This tray carries a delivery drone's battery between hub and cargo box, and two sensors behind it. Datum: the battery's middle; y runs backward.

- Battery: 92 wide, 230 long, 54 high, 2.5 kg, held by two straps 20 mm wide at y = ±38.
- Two blocks stop it lengthwise, each held from below by 2.2 mm tapping screws at (±14, ±118.5).
- The tray rests on four clamps, each 12 mm long in y, with M3 screws at (±66, ±116.5).
- A compass stands on top, with M3 screws at (±14, 170).
- A laser rangefinder, 40 wide, hangs below and looks down, with M2 screws at (±15, 188.5 and 215.5). Its cable comes from above.
- Load: 3 g on the battery.
- The tray must not disturb the compass, and should be light.
- Twenty a year.

At 3 g the battery presses with 74 N. In the worst case it bears only on the tray's two ends, on a strip 17.5 mm wide between window and edge. Each battery edge then loads that strip with 18.5 N, 20 mm from the clamp screw. In 2 mm sheet this gives about 37 MPa at the block's screw holes, well below what phenolic laminate bears. Laminate has about half the density of aluminium and is not magnetic.

The main part is 140 × 245 mm, just enough to reach the clamps. Three 60 × 40 mm windows lighten it. Strap slots, 24 × 3 mm, start at the battery's sides, so the straps pull straight down.

A tail, tapering from 52 to 40 mm, reaches back to y = 220 and carries both sensors. A slot ahead of the compass lets the laser's cable through.

All of this is one flat outline with holes, routed from sheet.

CAD program (OpenSCAD, mm):

```openscad
// Battery tray; z = 0 is its underside, 29 below the battery's middle.

$fn = 96;

PLATE = 2;
M2_CLEAR = 2.4;
M3_CLEAR = 3.2;
CLAMP_SCREW_Y = 14;
LIDAR_SCREWS = [for (x = [-13.5, 13.5], y = [-15, 15]) [x, y]];
RAIL_CLAMP_T = 12;
TRAY_SCREW_X = 66;
BAR_Y = 122.5;
CLAMP_Y = BAR_Y - RAIL_CLAMP_T / 2;
TRAY_W = 140;
TAIL_LASER_Y = 202;
COMPASS_Y = 170;
BATTERY = [92, 230, 54];
STRAP_Y = 38;
STRAP_W = 20;
CHOCK = [40, 6, 9];  // they hold the battery lengthwise
CHOCK_SCREW_X = 14;
CHOCK_Y = (BATTERY[1] + CHOCK[1]) / 2 + 0.5;
SIDES = [-1, 1];

function four(x, y) = [for (i = SIDES, j = SIDES) [i * x, j * y]];

function unit(v) = v / norm(v);

// The arc of radius r that rounds corner p between its neighbours a and b.
function arc(a, p, b, r) =
    let (
        u = unit(a - p),
        v = unit(b - p),
        half_angle = acos(u * v) / 2,
        centre = p + unit(u + v) * r / sin(half_angle),
        start = p + u * r / tan(half_angle) - centre,
        from = atan2(start[1], start[0]),
        turn = sign(u[1] * v[0] - u[0] * v[1]) * (180 - 2 * half_angle),
        steps = ceil(abs(turn) * $fn / 360)
    )
    [for (i = [0 : steps]) centre + r * [cos(from + turn * i / steps), sin(from + turn * i / steps)]];

module holes(d, points) {
    for (p = points) translate(p) circle(d = d);
}

// A polygon; each corner [x, y, r] is rounded.
module outline(corners) {
    n = len(corners);
    xy = [for (c = corners) [c[0], c[1]]];
    polygon([
        for (i = [0 : n - 1])
            each arc(xy[(i + n - 1) % n], xy[i], xy[(i + 1) % n], corners[i][2])
    ]);
}

// A round-ended strip between two points.
module bar(start, end, width) {
    hull() {
        translate(start) circle(d = width);
        translate(end) circle(d = width);
    }
}

module rounded_rectangle(x, y, r) {
    offset(r = r) square([x - 2 * r, y - 2 * r], center = true);
}

TAIL_LASER_SCREWS = [for (s = LIDAR_SCREWS) [s[1], TAIL_LASER_Y + s[0]]];
COMPASS_SCREWS = [for (s = SIDES) [s * CLAMP_SCREW_Y, COMPASS_Y]];
CHOCK_SCREWS = four(CHOCK_SCREW_X, CHOCK_Y);

module battery_tray() {
    x = TRAY_W / 2;
    y = BAR_Y;
    tail = TAIL_LASER_Y + 18;
    half = [[x, -y, 3], [x, y, 3], [26, y, 12], [20, tail, 4]];
    other_half = [for (i = [3 : -1 : 0]) [-half[i][0], half[i][1], half[i][2]]];
    strap_end = [0, (STRAP_W + 4 - 3) / 2];

    linear_extrude(PLATE)
        difference() {
            outline(concat(half, other_half));
            holes(M3_CLEAR, concat(four(TRAY_SCREW_X, CLAMP_Y), COMPASS_SCREWS));
            holes(M2_CLEAR, concat(TAIL_LASER_SCREWS, CHOCK_SCREWS));
            for (p = four(BATTERY[0] / 2 + 1.5, STRAP_Y))
                bar(p - strap_end, p + strap_end, 3);
            for (v = [-85, 0, 85])
                translate([0, v]) rounded_rectangle(60, 40, 10);
            bar([0, 137], [0, 146], 16);
        }
}

battery_tray();
```
